A bendable camera tripod is held on a field rover by one link of its leg, gripped between a fixed lower half-collar and this removable upper half. Taking the middle of the link's rubber grip ring as datum, the ring is 17 across and 2 thick; the plastic socket beside it is 14.8 across, narrows to 12 at 2.1 behind and to about 10.3 at 4.8 ahead, and the next link, bent 11° from this one, begins 9.3 ahead. The lower half ends flat on the link's axis, from 2.6 behind to 4.8 ahead, with pilot holes for two 2.9 × 9.5 tapping screws 1.6 ahead and 24.6 apart; tripod and camera weigh 0.2 kg and jolt over soil, and one clamp a year is wanted.

The link must neither slide nor turn, yet it is a bought plastic part that should not be crushed. The bore therefore follows the socket's two cones with a little room, which stops sliding, and squeezes only the rubber ring, by 0.4 mm all round, which stops turning.

The outside is a half cylinder of 10 mm radius, which leaves 1.9 mm over the ring. It is as long as the lower half, 7.4 mm, and so stays clear of the next link. Two ears, 2.5 mm thick, carry the screws, which then bite 7 mm into the lower half. Round pockets, 5.8 mm wide, let their heads sit close to the ring.

A stepped conical bore in a split part is awkward to machine for one piece. Printed in PA12 it needs no tool, and the nylon is tough enough for the jolts.

The model, in CadQuery:

```python
"""Leg clamp."""

import cadquery as cq

SIDES = (-1, 1)  # right, left, looking ahead along +x
PLAY = 0.2  # running play beside a printed face
CLEAR = {2.2: 2.5, 2.5: 2.8, 2.9: 3.2, 3: 3.4, 4: 4.5, 5: 5.5}  # clearance holes

COLLAR_R, COLLAR_SPAN, COLLAR_SCREWS, COLLAR_EAR = 10, (-2.6, 4.8), [(1.6, s * 12.3) for s in SIDES], 2.5  # split collar round the tripod's first link
RING_D = 13
RING_CORD = 2


def collar_half(ear):
    start, width = COLLAR_SPAN[0], COLLAR_SPAN[1] - COLLAR_SPAN[0]
    lower = cq.Workplane("XY", origin=(start, 0, -COLLAR_R)).box(
        width, 2 * COLLAR_R, COLLAR_R, centered=(False, True, False)
    )
    (x, y0), (_, y1) = COLLAR_SCREWS
    ears = cq.Workplane("XY", origin=(x, 0, 0)).slot2D(y1 - y0 + 2 * 3.1, 2 * 3.1, 90).extrude(ear)
    return (
        cq.Workplane("YZ", origin=(start, 0, 0))
        .circle(COLLAR_R)
        .extrude(width)
        .edges("%CIRCLE")
        .chamfer(1.2)
        .cut(lower)
        .union(ears)
    )


def collar_room():
    """It follows both cones of the link, and squeezes the rubber ring between them."""
    ring, groove = RING_D / 2 + RING_CORD - 0.4, RING_CORD / 2 + PLAY
    return (
        cq.Workplane("XY")
        .polyline([
            (COLLAR_SPAN[0], 0),
            (COLLAR_SPAN[0], 6.2),
            (-groove, ring),
            (groove, ring),
            (COLLAR_SPAN[1], 5.8),
            (COLLAR_SPAN[1], 0),
        ])
        .close()
        .revolve(360, (0, 0, 0), (1, 0, 0))
    )


# the upper half of the collar
screws = cq.Workplane("XY").pushPoints(COLLAR_SCREWS).circle(CLEAR[2.9] / 2).extrude(COLLAR_EAR)
heads = (
    cq.Workplane("XY", origin=(0, 0, COLLAR_EAR))
    .pushPoints(COLLAR_SCREWS)
    .circle(5.8 / 2)
    .extrude(COLLAR_R)
)
clamp = collar_half(COLLAR_EAR).cut(collar_room()).cut(screws).cut(heads)

result = clamp
```
